This upright wall closes the left of a wafer aligner's housing, kept slightly under room pressure, and joins base and top plates 154 mm apart. Positions are (y to the rear of the spindle, z above the wall's foot), in mm. A sensor arm mounts outside: M4 screws at (-4, 126.5) and (-4, 147.5), 3 mm dowels at (4, 124.5) and (4, 149.5), an 11 mm cable hole at (3, 137); a hand loads it with 100 N rearwards, 111 above that hole. D-sub sockets sit at (-71, 109.5) and (42, 104), screws 25 apart vertically; an M16 × 1.5 inlet at (42, 24); an M4 earth screw at (68, 16). Inside, a motor bracket hangs on two M4 screws, 22 apart about (10.7, 25), and needs 1.5 of belt adjustment each way along y. Sheet covers take M3 screws at y ±84.5, z 24 and 132. Inside, two cable clips take M3 screws at (-40, 125) and (30, 125). We need 300 a year.

The wall is structure, connector panel and outer skin in one, so it is milled from 6061 plate; folded sheet would offer no edges to thread. At 9 mm thick it leaves 2.5 mm beside the M4 threads in its top and foot. It is 180 mm long, which reaches past the cover screws.

The hand on the arm gives 100 N × 111 mm = 11.1 N m, and the dowels, 25 mm apart, take it as about 450 N each. One dowel has a round hole and the other a slot pointing to it, so the pair fits although its spacing varies. Two more dowels in the foot and one in the top fix the wall to the plates.

Two pockets save weight. They are cut from inside and leave 2 mm of skin, because an open window would let air in. Horizontal slots, 3 mm between centres, let the motor bracket slide and put its screws outside, where the belt can be tensioned with the housing closed.

The model, in CadQuery:

```python
"""Left wall."""

import math
import cadquery as cq


def grid(xs, ys):
    return [(x, y) for x in xs for y in ys]


def pair(pitch, middle=0):
    return middle - pitch / 2, middle + pitch / 2


def belt_centres(length, small, large):
    """Centre distance of a 2GT belt of that length on pulleys with these numbers of teeth."""
    free, step = (length - (small + large) * BELT_PITCH / 2) / 2, (large - small) * BELT_PITCH / 2 / math.pi
    centres = free
    for _ in range(8):
        lean = math.asin(step / centres)
        centres = (free - lean * step) / math.cos(lean)
    return centres


PITCH = {2: 0.4, 2.5: 0.45, 3: 0.5, 4: 0.7, 5: 0.8, 6: 1, 8: 1.25}
CLEAR = {2: 2.4, 2.5: 2.9, 3: 3.4, 4: 4.5}
DOWEL = 3
PLAY = 0.04  # by which a dowel's slot is wider than the dowel
TIGHT = 0.02  # off a hole that a dowel is pressed into
DOWEL_SLOT = (3.6, DOWEL + PLAY)  # of two dowels one stands in a hole, and the other in a slot of this length and width that points to it
WIDTH, DEPTH, HEIGHT, CORNER = 206, 200, 165, 10
BASE_T = 6
TOP_T = 5
RIM_T = 3
SHEET = 1
SEAM = 0.3
WALL_H = HEIGHT - BASE_T - TOP_T
SIDE_T = 9
SIDE_X = WIDTH / 2 - SHEET - SIDE_T / 2
LEFT_WALL_L = DEPTH - 2 * CORNER
LEFT_TOP_M4, LEFT_TOP_M3, LEFT_TOP_DOWEL = (-86,), (-19, 19, 46, 79), (-57,)
LEFT_FOOT_M4 = (-80, 0, 80)
LEFT_FOOT_DOWELS = (-57, 57)
WALL_DOWEL_IN = 7
COVER_H = WALL_H + TOP_T - RIM_T - 2 * SEAM
COVER_MID = COVER_H / 2 + SEAM
COVER_LEFT_SCREW = 84.5
COVER_SCREW_PITCH = 108
LEFT_POCKETS = [((-8, 24), (36, 106)), ((58, 78), (40, 118))]
LEFT_SKIN, POCKET_R = 2, 7
SERVICE_PORT = (-71, 109.5)
HOST_PORT, POWER_PORT, EARTH_STUD = (42, 104), (42, 24), (68, 16)
DSUB_SCREWS = 25
DSUB_BODY = (10.5, 19)
POWER_THREAD = 16
ARM_ROOT = (-SIDE_X - SIDE_T / 2, 0, 126)
DUCT_Z = 17
DUCT_PORT, DUCT_PORT_D = (3, DUCT_Z), 11
ARM_SCREWS, ARM_DOWELS = grid([-4], pair(21, DUCT_Z)), grid([4], pair(25, DUCT_Z))
BELT_PITCH = 2
MOTOR_TEETH = 18
LIFT_TEETH = 36
LIFT_BELT = 180
SCREW_AT = (-60, -52)
LIFT_MOTOR_AT = (SCREW_AT[0], SCREW_AT[1] + belt_centres(LIFT_BELT, MOTOR_TEETH, LIFT_TEETH))
LIFT_BRACKET_Z = 26
LIFT_BRACKET_T = 10
LIFT_BRACKET_SCREWS = 22
TENSION = 3
CLIP_REACH = 7
SIDE_LANE_Z = 124
LEFT_CLIP_HOLES = grid((-40, 30), [SIDE_LANE_Z - BASE_T + CLIP_REACH])
LIFT_SLOTS = grid(pair(LIFT_BRACKET_SCREWS, LIFT_MOTOR_AT[1]), [LIFT_BRACKET_Z + LIFT_BRACKET_T / 2 - BASE_T])
ON_WALL = ARM_ROOT[2] - BASE_T
ARM_DOWEL_PLAN = [(y, z + ON_WALL) for y, z in reversed(ARM_DOWELS)]
ARM_WALL_HOLES = [(y, z + ON_WALL) for y, z in ARM_SCREWS]
DUCT_WALL_HOLE = (DUCT_PORT[0], DUCT_PORT[1] + ON_WALL)


def blind(places, d, depth, core, core_depth):
    """Cutters for blind holes, each with a narrower drilled core that ends in a point."""
    tip = core / 2 / math.tan(math.radians(59))
    cutter = (
        cq.Workplane("XZ")
        .polyline([
            (0, 0),
            (d / 2, 0),
            (d / 2, -depth),
            (core / 2, -depth),
            (core / 2, -core_depth),
            (0, -core_depth - tip),
        ])
        .close()
        .revolve(360, (0, 0), (0, 1))
        .val()
    )
    return places.eachpoint(lambda loc: cutter.moved(loc), True)


def tapped(places, size, depth):
    """A blind thread; its core hole goes three pitches further."""
    return blind(places, size, depth, size - PITCH[size], depth + 3 * PITCH[size])


def reamed(places, d, depth):
    """A blind H7 hole below which the drill runs on."""
    return blind(places, d, depth, round(d - 0.2, 1), depth + 1)


outside, inside = -SIDE_T / 2, SIDE_T / 2

# the wall is drawn on its outside face, with y and z as the sketch axes
wall = cq.Workplane("YZ", origin=(outside, 0, 0)).box(LEFT_WALL_L, WALL_H, SIDE_T, centered=(True, False, False))

for (y0, y1), (z0, z1) in LEFT_POCKETS:
    wall = wall.cut(
        cq.Workplane("YZ", origin=(outside + LEFT_SKIN, (y0 + y1) / 2, (z0 + z1) / 2))
        .rect(y1 - y0, z1 - z0)
        .extrude(SIDE_T)
        .edges("|X")
        .fillet(POCKET_R)
    )

wall = wall.cut(
    cq.Workplane("YZ", origin=(outside, 0, 0))
    .pushPoints([SERVICE_PORT, HOST_PORT])
    .rect(DSUB_BODY[0] + 0.5, DSUB_BODY[1] + 0.5)
    .extrude(SIDE_T)
    .edges("|X")
    .fillet(2.5)
)

dsub_holes = [(y, s) for y, z in (SERVICE_PORT, HOST_PORT) for s in pair(DSUB_SCREWS, z)]
cover_holes = grid(pair(2 * COVER_LEFT_SCREW), pair(COVER_SCREW_PITCH, COVER_MID))
dowel_hole, dowel_slot = ARM_DOWEL_PLAN  # the first locates, and the second only sets the angle

wall = (
    wall
    .pushPoints(dsub_holes).circle(3 / 2).cutBlind(SIDE_T)
    .pushPoints(LIFT_SLOTS).slot2D(TENSION + CLEAR[4], CLEAR[4]).cutBlind(SIDE_T)
    .pushPoints([POWER_PORT]).circle(POWER_THREAD / 2).cutBlind(SIDE_T)
    .pushPoints([EARTH_STUD]).circle(4 / 2).cutBlind(SIDE_T)
    .pushPoints(cover_holes).circle(3 / 2).cutBlind(SIDE_T)
    .pushPoints(ARM_WALL_HOLES).circle(CLEAR[4] / 2).cutBlind(SIDE_T)
    .pushPoints([dowel_hole]).circle(DOWEL / 2).cutBlind(SIDE_T)
    .pushPoints([dowel_slot]).slot2D(*DOWEL_SLOT, 90).cutBlind(SIDE_T)
    .pushPoints([DUCT_WALL_HOLE]).circle(DUCT_PORT_D / 2).cutBlind(SIDE_T)
)

# blind holes go down from the inside face, the top and the foot
inner = cq.Workplane("YZ", origin=(inside, 0, 0))
top = cq.Workplane("XY", origin=(0, 0, WALL_H))
foot = cq.Workplane("YX")

wall = (
    wall
    .cut(tapped(inner.pushPoints(LEFT_CLIP_HOLES), 3, 5))
    .cut(tapped(top.pushPoints(grid([0], LEFT_TOP_M4)), 4, 8.5))
    .cut(tapped(foot.pushPoints(grid(LEFT_FOOT_M4, [0])), 4, 8.5))
    .cut(tapped(top.pushPoints(grid([0], LEFT_TOP_M3)), 3, 6.5))
    .cut(reamed(top.pushPoints(grid([0], LEFT_TOP_DOWEL)), DOWEL - TIGHT, WALL_DOWEL_IN + 0.5))
    .cut(reamed(foot.pushPoints(grid(LEFT_FOOT_DOWELS, [0])), DOWEL - TIGHT, WALL_DOWEL_IN + 0.5))
)

result = wall
```
